Needed: a soft loop that holds the thumb opposed to the fingers while a powered orthosis opens and closes the hand.

- It sits on the thumb behind the tip, where the section is about 23 x 19 mm.
- A 2.8 mm shock cord runs back along the thumb to the wrist and pulls with about 5 N. It is knotted at the loop, and the knot sets the length.
- The cord lies beside the thumb, on one of the long ends of the oval.
- The thumb's tip stays bare, and the loop must not cut in or turn.
- Worn for hours, pulled on with the other hand, washed with soap.
- 100 a year.

Soft, washable and stretchy enough to pull on over the tip: that is silicone, compression moulded in one piece with its cord eye.

The bore is oval, 23 x 19 mm, like the thumb. A round one would let the loop turn and carry the cord off its line. The wall is 1.4 mm, thin enough to give as the loop is pulled on; it sits short of the thumb's joint and needn't pass it. A width of 12 mm spreads the pull, and the outer and inner rims are rounded by 0.5 mm. The inner ones bear on the skin, and left square they can cut in over hours of wear. Rounded, they leave 11 mm of the width flat on the thumb.

The eye stands on one long end of the oval, with its hole along the thumb, so the cord runs straight to the wrist. The hole is 3 mm for the 2.8 mm cord: it slides through for adjusting, and an overhand knot can't follow. The eye has 1.4 mm of wall round the hole, 1.3 mm toward the thumb (0.8 mm at the rounded rim), and is only 3.5 mm long, at one rim, which leaves the rest of the loop free to stretch.

The model, in OpenSCAD:

```openscad
// Thumb loop.

$fn = 96;

THUMB_BORE = 21;
THUMB_OVAL = 2;
THUMB_W = 12;
THUMB_T = 1.4;
CORD_D = 2.8;
THUMB_EYE = [-(THUMB_BORE + THUMB_OVAL) / 2 - THUMB_T - CORD_D / 2, 0];

BORE_R = (THUMB_BORE - THUMB_OVAL) / 2;  // the oval's end arcs, centred at x = +-THUMB_OVAL
ROUND = 0.5;
eps = 0.01;

module band() {
    hull()
        for (x = [-THUMB_OVAL, THUMB_OVAL], z = [-1, 1])
            translate([x, 0, z * (THUMB_W / 2 - ROUND)])
                rotate_extrude()
                    translate([BORE_R + THUMB_T - ROUND, 0])
                        circle(ROUND);
}

// Section across the bore, flared at both rims
module bore_profile() {
    difference() {
        square([2 * (BORE_R + ROUND), THUMB_W + 2 * eps], center = true);
        for (side = [-1, 1])
            hull()
                for (end = [-1, 1])
                    translate([side * (BORE_R + ROUND), end * (THUMB_W / 2 - ROUND)])
                        circle(ROUND);
    }
}

module bore() {
    for (x = [-THUMB_OVAL, THUMB_OVAL])
        translate([x, 0, 0])
            rotate_extrude()
                intersection() {
                    bore_profile();
                    translate([0, -THUMB_W])
                        square([THUMB_BORE, 2 * THUMB_W]);
                }
    rotate([90, 0, 90])
        linear_extrude(2 * THUMB_OVAL, center = true)
            bore_profile();
}

difference() {
    union() {
        band();
        translate([THUMB_EYE.x, THUMB_EYE.y, -THUMB_W / 2])
            cylinder(r = CORD_D / 2 + 1.5, h = 3.5);
    }
    translate(THUMB_EYE)
        cylinder(r = CORD_D / 2 + 0.1, h = THUMB_W + 2 * eps, center = true);
    bore();  // its rims bear on the skin
}
```
